Upright shaft for a slurry pump, 60 N m at 2,200 rpm, 75 N m at peak. Heights are from the underside of the impeller's hub:

- 0 to 34 mm: hub with 22 mm bore and a 6 mm key, pulled up by an M8 screw and washer from below
- 34 to 60: mechanical seal for a 25 mm shaft
- 64.5 to 71.5: lip seal for a 32 mm running surface, which the shaft enters from above
- 74 to 104: two 7205 bearings, back to back
- 104 to 114.5: their preload nut, M25 × 1.5
- 116 to 176.5: coupling, which holds this shaft up to 143 and above it a motor shaft of 25 mm with an 8 mm key

The lower end stands in dirty water. 60 a year.

The stack of parts nearly draws the shaft; what remains is how it steps. I turn it from stainless 304, because the seal end is wet and must not rust under the seal.

A 32 mm collar below the bearings does two jobs: the nut clamps the pair against it, and the lip seal runs on it. Its lower edge has a 1.5 mm chamfer, so it enters the lip from above without cutting it. Bare 304 is too soft for the lip: at 3.7 m/s it wants 45 HRC or more, and 304 has less than 20, so the lip would wear a groove and leak. So I turn the collar to 31.8 mm, plate it with hard chrome of over 60 HRC, and have it ground to 32 mm without spiral marks, which leaves 0.1 mm of chrome. The rest of the shaft is masked from the plating.

The mechanical seal slides on from below, over the 25 mm step at 34 mm. A sharp edge there would cut the seal's rubber, so the step has a polished lead-in, 0.5 mm deep and 1.5 mm long. Inside it 1 mm of the step is left all round. The hub's bore has a 0.5 mm chamfer, so the screw pulls the hub up against the outer 0.5 mm of that.

Above the nut the shaft drops to 23 mm, so that the nut, whose thread is about 23.4 mm inside, slides over it. That end uses the same 8 mm key as the motor's 25 mm shaft, so one broached keyway serves the whole coupling.

The shaft starts 1 mm above the hub's underside, so the washer clamps the hub and not the shaft. At the impeller's keyway about 18.5 mm is left, and 75 N m gives roughly 60 MPa in shear.

The part in build123d (millimetres):

```python
"""Pump shaft, upright. The underside of the impeller's hub, from which the brief measures, is at z = 56."""

from build123d import *

KEYS = {22: (6, 6, 3.5, 2.8), 23: (8, 7, 4, 4.3), 25: (8, 7, 4, 3.3), 30: (8, 7, 4, 3.3), 32: (10, 8, 5, 3.3)}  # DIN 6885: width, height, depth in shaft and hub; 23 shares the keyway of 25
JOURNAL_PRESS = 0.01
IMPELLER_HUB = (44, 56, 90)
IMPELLER_BORE = 22
PUMP_BEARING, PUMP_BEARING_ZS, SHAFT_TOP = (25, 52, 15), (130, 145), 199  # a matched pair, back to back, in oil of their own
LIP_SEAL = (32, 45, 7)
SHAFT_COLLAR = (LIP_SEAL[0], 10.5)  # diameter, ground over 0.1 mm of hard chrome; length
SEAL_LEAD = (0.5, 1.5)  # polished lead-in for the mechanical seal: depth, length
SHAFT_END_D = 23
COUPLING_Z = 172
PUMP_KEYS = {22: (73.5, 28), 23: (185.5, 25)}


def at(point, z=(0, 0, 1), x=None):
    """A place, by its origin and the ways that its z and x point."""
    return Plane(origin=point, z_dir=z, x_dir=x).location


def half_section(*points):
    """Half of a round piece, from (radius, z) corners."""
    with BuildSketch(Plane.XZ) as half:
        Polygon(*points, align=None)
    return half.sketch


def stepped(start, *steps, ends=(0.5, 0.5)):
    """Half of a shaft that begins at z = start, from (diameter, z where it ends). Its ends are chamfered; a negative chamfer flares a bore."""
    points, z = [], start
    for d, end in steps:
        points += [(d / 2, z), (d / 2, end)]
        z = end
    (r0, _), (r1, _), (c0, c1) = points[0], points[-1], ends
    first = [(r0 - c0, start), (r0, start + abs(c0))] if c0 else points[:1]
    last = [(r1, z - abs(c1)), (r1 - c1, z)] if c1 else points[-1:]
    return half_section((0, start), *first, *points[1:-1], *last, (0, z))


def key_outline(d, z, length):
    """A key's outline on the floor of its keyway, on the +x side of a shaft d."""
    width, _, depth, _ = KEYS[d]
    with BuildSketch(Plane(origin=(d / 2 - depth, 0, z), z_dir=(1, 0, 0), x_dir=(0, 0, 1))) as outline:
        SlotOverall(length, width)
    return outline.sketch


SHAFT_LOW, SHAFT_THREAD_L, SHAFT_RELIEF = IMPELLER_HUB[1] + 1, 26, (22.7, 2.5)  # the relief of the nut's M25 x 1.5: diameter, width
NUT_Z = PUMP_BEARING_ZS[1] + PUMP_BEARING[2]

d, lower, relief = PUMP_BEARING[0], PUMP_BEARING_ZS[0], NUT_Z - 1
with BuildPart() as shaft:
    revolve(stepped(SHAFT_LOW, (IMPELLER_BORE - 0.02, IMPELLER_HUB[2]), (d + JOURNAL_PRESS, lower - SHAFT_COLLAR[1]), (SHAFT_COLLAR[0], lower),
                    (d + JOURNAL_PRESS, relief), (SHAFT_RELIEF[0], relief + SHAFT_RELIEF[1]), (d, COUPLING_Z), (SHAFT_END_D - 0.03, SHAFT_TOP)))
    chamfer(shaft.edges().filter_by(GeomType.CIRCLE).group_by(SortBy.RADIUS)[-1].sort_by(Axis.Z)[0], 1.5)  # leads the collar into the lip seal
    (deep, long), r, step = SEAL_LEAD, (d + JOURNAL_PRESS) / 2, IMPELLER_HUB[2]
    revolve(half_section((r - deep, step), (r + deep, step), (r + deep, step + 2 * long)), mode=Mode.SUBTRACT)  # leads the mechanical seal over the step
    for size, (z, length) in PUMP_KEYS.items():
        extrude(key_outline(size, z, length), amount=KEYS[size][1], mode=Mode.SUBTRACT)
    with Locations(at((0, 0, SHAFT_LOW), (0, 0, -1))):
        Hole(4, SHAFT_THREAD_L)

result = shaft.part
```
